Behind the face of a robot's helmet sits a depth camera. The opening in front of it has to be closed by a dark pane that hides the camera yet lets it see.

- Opening: 82 mm wide and 98 mm high, in a flat wall 2.5 mm thick. The lower 24 mm narrow evenly to 58 mm. Corners have a radius of 6 mm.
- The pane goes in from behind, against the wall's flat inner face. That face is about 90 mm wide beside the full-width part of the opening.
- The camera's front lies 5.5 mm behind that face and must not be touched.
- The camera looks straight through, also in near infrared.
- No load but handling and cleaning.
- Indoors; 50 a year.

A flat inner face allows a flat pane, which also bends the camera's view least. Tinted acrylic sheet is clear enough for this, and the laser leaves a finished edge. No tool is needed for 50 panes. The tint must pass the camera's infrared light, which a sample has to prove.

The outline follows the opening, 3 mm larger all round, so the pane is 88 × 104 mm. This rim is the bonding surface, and it leaves about 1 mm to each side of the flat face. The corners have a radius of 8 mm.

At 2 mm thick, the pane leaves 3.5 mm of air to the camera, so a push with a finger does not reach the lenses at once. The front sits 2.5 mm deep in the helmet, which keeps it from scratches when the helmet is laid on its face.

The model, in CadQuery:

```python
"""Visor, drawn where it sits in the robot: x points forward, z up from the floor. The wall's inner face lies at x = 276.5."""

import cadquery as cq

face_front = 279
wall = 2.5

face_window = [(-29, 1522), (29, 1522), (41, 1546), (41, 1620), (-41, 1620), (-41, 1546)]

result = (
    cq.Workplane("YZ")
    .workplane(offset=face_front - wall - 2)
    .polyline(face_window)
    .close()
    .offset2D(3, "intersection")
    .extrude(2)
    .edges("|X")
    .fillet(8)
)
```
